Wheel, cap and brush roller of a pool robot must turn as one, and be taken apart from outside for service. All sit on one axis, measured outward from the robot's middle: a roller socket from z 82 to 99.5 with six grooves (13.75 mm root, 16.85 over them, 3.45 wide) and a 2.8 mm pilot hole beyond; a fixed plain bearing from 100 to 112, 18.3 mm wide and opening outward by 1° a side; then wheel and cap from 112.5 to 145, with six grooves (19.25, 23.45, 4.65), and a pocket 26 mm wide and 4 deep in the cap. Both grooved sockets also open outward by 1° a side: their roots are given at the inner end, the size over the grooves and the grooves' width at the outer end. The part that joins them carries up to 8.2 N m in a jam, runs wet at up to 45 rpm, and is needed 160,000 times a year.

Everything has to slide in from outside, so the axle steps down inward: a 25 mm head that holds cap and wheel, a large spline, an 18 mm journal and a small spline. One 3.5 mm screw through its inner end draws it into the roller's pilot. Removing that screw lets the axle be pulled out; the roller comes free when both of its axles are out.

Acetal turns in a wet plain bearing without grease or rust, and injection moulding forms both splines at once. The journal has the bearing's own 1° taper, so the play stays at 0.3 mm along its length.

The axle is hollow from the head to a 2.5 mm floor. This gives a driver access to the screw and keeps the walls from sinking. The weakest section is at the mouth of the roller's socket, 14.1 mm outside and 9.6 inside: 8.2 N m gives about 19 MPa in torsion there, which acetal takes in a jam.

The model, in build123d:

```python
"""Stub axle."""

import math
from build123d import *

WALL = 2.5  # of the head, and of the floor under the screw's head
DRAFT = 1  # degrees
SLOPE = math.tan(math.radians(DRAFT))
END_PLAY = 0.5
CLEAR_D = 4.2
OUTER_Y = 145
AXLE_HEAD_D = 25
BEARING_Y = 112
AXLE_END_Y = 82
JOURNAL_D = 18
SPLINE_TEETH = 6
WHEEL_SPLINE, ROLLER_SPLINE = (19, 23.2, 4.4), (13.5, 16.6, 3.2)  # root diameter, size over the teeth, a tooth's width
ROLLER_Y = 99.5


def turned(*profile):
    """A solid of revolution about Z, from (radius, z) corners."""
    with BuildPart() as solid:
        with BuildSketch(Plane.XZ):
            Polygon(*profile, align=None)
        revolve(axis=Axis.Z)
    return solid.part


def peg(d, start, end, slope=SLOPE):
    """A drafted post or core pin along Z, of diameter d at its small end."""
    return turned((0, start), (d / 2 + slope * abs(end - start), start), (d / 2, end), (0, end))


def block(x0, x1, y0, y1, start, end, radius=0, slope=SLOPE):
    """A drafted block along Z with these sizes at start; it narrows toward end, or widens if the slope is negative."""
    with BuildPart() as solid:
        for z, less in ((start, 0), (end, slope * abs(end - start))):
            with BuildSketch(Plane.XY.offset(z)):
                with Locations(((x0 + x1) / 2, (y0 + y1) / 2)):
                    if radius:
                        RectangleRounded(abs(x1 - x0) - 2 * less, abs(y1 - y0) - 2 * less, radius - less)
                    else:
                        Rectangle(abs(x1 - x0) - 2 * less, abs(y1 - y0) - 2 * less)
        loft(ruled=True)
    return solid.part


def splined(sizes, start, end, play=0):
    """A drafted shaft with straight-sided teeth; with play, its socket."""
    root, over, width = [size + play for size in sizes]
    with BuildPart() as shaft:
        add(peg(root, start, end))
        with PolarLocations(0, SPLINE_TEETH // 2, 0, 180):
            add(block(-over / 2, over / 2, -width / 2, width / 2, start, end))
    return shaft.part


head, top, floor = AXLE_HEAD_D / 2, OUTER_Y + WALL, AXLE_END_Y + WALL
with BuildPart() as axle:
    add(turned((0, OUTER_Y), (head, OUTER_Y), (head - SLOPE * WALL, top), (0, top)))
    add(splined(WHEEL_SPLINE, OUTER_Y, BEARING_Y + END_PLAY))
    add(turned((0, ROLLER_Y), (JOURNAL_D / 2 - 0.4, ROLLER_Y), (JOURNAL_D / 2, ROLLER_Y + 0.6),
               (JOURNAL_D / 2 + SLOPE * (BEARING_Y - ROLLER_Y), BEARING_Y + 1), (0, BEARING_Y + 1)))
    add(splined(ROLLER_SPLINE, ROLLER_Y, AXLE_END_Y))
    add(turned((0, top), (head - 1.6, top), (7.6, top - 3.5), (7.1, BEARING_Y + 4), (6.3, BEARING_Y + 1), (6.1, ROLLER_Y + 3),
               (4.8, ROLLER_Y + 1.5), (4.5, floor),
               (CLEAR_D / 2, floor), (CLEAR_D / 2, AXLE_END_Y), (0, AXLE_END_Y)), mode=Mode.SUBTRACT)

result = axle.part
```
